Two load rollers under each leg of a pallet stacker share their load through a rocking frame, and this part is one cheek of that frame. Take the rocking pivot as datum. A fixed 22 mm pin passes there through a wrapped bush, 25 mm outside and 8 mm long. The roller axles are 20 mm thick, 110 mm apart and 11 mm below the pivot, and each is locked in the cheek by an upright 4 x 30 mm spring pin. An 8 mm stop pin fixed in the leg, 30 mm to one side at pivot height, must limit the rocking to a little over 6.5° each way. The cheek has 9 mm between the roller's 2 mm shim and the leg. The lowered fork closes to 27 mm above the pivot, and the floor is 51 mm below it. Each cheek carries 4.3 kN on wet or dusty floors; 1600 a year are needed.

With only 9 mm of width, the cheek is a flat 8 mm plate, which leaves 1 mm beside the leg. S355 is ample. Half the load on each axle, 2.15 kN at 55 mm, bends the section through the bush hole with 118 N m, or about 44 MPa.

The outline is laser-cut, 148 mm long and 51 mm high. Its top slopes away at both ends, so that at full rock it stays just under the fork. The 25 mm bush seat and the 20 mm axle holes are reamed, since a laser-cut bore is too rough for either fit, and the bush seat has a lead-in.

A 15 mm hole round the 8 mm stop pin gives 3.5 mm each way at 30 mm radius, or 6.7°. There is one on each side of the pivot, so the plate can't be fitted the wrong way round. The 4 mm holes run through from top to bottom, so with the bogie out of the leg, worn rollers come free once the pins are driven through. Zinc plating keeps off rust.

CAD program (build123d, mm):

```python
"""Bogie plate, drawn flat: the origin is on the rocking pivot at mid-thickness, and y points up on the truck."""

from build123d import *

UP = (0, 0, 1)
RIGHT = (1, 0, 0)
FRONT = (0, -1, 0)
REAR = (0, 1, 0)
LEAD_IN = 0.8  # chamfer at the mouth of the bush seat
FORK_TOP = 86
FORK_H = 60
FORK_LOW = FORK_TOP - FORK_H
LEG_T = 50
BOGIE_Z = FORK_LOW + LEG_T / 2
BOGIE_SPAN = 110
BOGIE_T = 8
BOGIE_STOP = 30
ROLLER_D = 80
AXLE_D = 20
AXLE_PIN = (4, 30)
BOGIE_BUSH, BOGIE_LOW = 25, -28


def seat(x, y, z, way=UP):
    """A place on a face, with z pointing out of it."""
    way = Vector(way).normalized()
    side = Vector(REAR if abs(way.X) > 0.9 else RIGHT)
    return Location(Plane((x, y, z), side - way * way.dot(side), way))


def grid(place, dx, dy, z=0):
    return [place * Pos(x, y, z) for x in sorted({-dx / 2, dx / 2}) for y in sorted({-dy / 2, dy / 2})]


def holes(places, d, depth):
    with Locations(*places):
        Hole(d / 2, depth)


def led_in(places, d):
    """Chamfers the mouths of bores."""
    with Locations(*places):
        add(revolved([(0, 0), (d + 2 * LEAD_IN, 0), (d - 2, -LEAD_IN - 1), (0, -LEAD_IN - 1)]), mode=Mode.SUBTRACT)


def turned(profile, mode=Mode.ADD):
    """Revolves a half section of (diameter, z) about z."""
    with BuildSketch(Plane.XZ, mode=Mode.PRIVATE) as half:
        Polygon(*[(d / 2, z) for d, z in profile], align=None)
    revolve(half.sketch, Axis.Z, mode=mode)


def mirrored(*half):
    """The corners of a symmetric outline, from those of its right half."""
    return [*half, *((-x, y) for x, y in reversed(half) if x)]


def revolved(section):
    with BuildPart() as piece:
        turned(section)
    return piece.part


drop = ROLLER_D / 2 - BOGIE_Z
with BuildPart() as plate:
    with BuildSketch() as outline:
        Polygon(*mirrored((74, BOGIE_LOW), (74, 4), (30, 23)), align=None)
        fillet(outline.vertices(), 12)
    extrude(amount=BOGIE_T / 2, both=True)
    Hole(BOGIE_BUSH / 2)
    led_in([Pos(0, 0, BOGIE_T / 2)], BOGIE_BUSH)
    holes(grid(Pos(0, drop, 0), BOGIE_SPAN, 0), AXLE_D, BOGIE_T)
    holes(grid(seat(0, drop, 0, FRONT), BOGIE_SPAN, 0), *AXLE_PIN)
    holes(grid(Pos(), 2 * BOGIE_STOP, 0), 15, BOGIE_T)  # the stop pin's room

result = plate.part
```
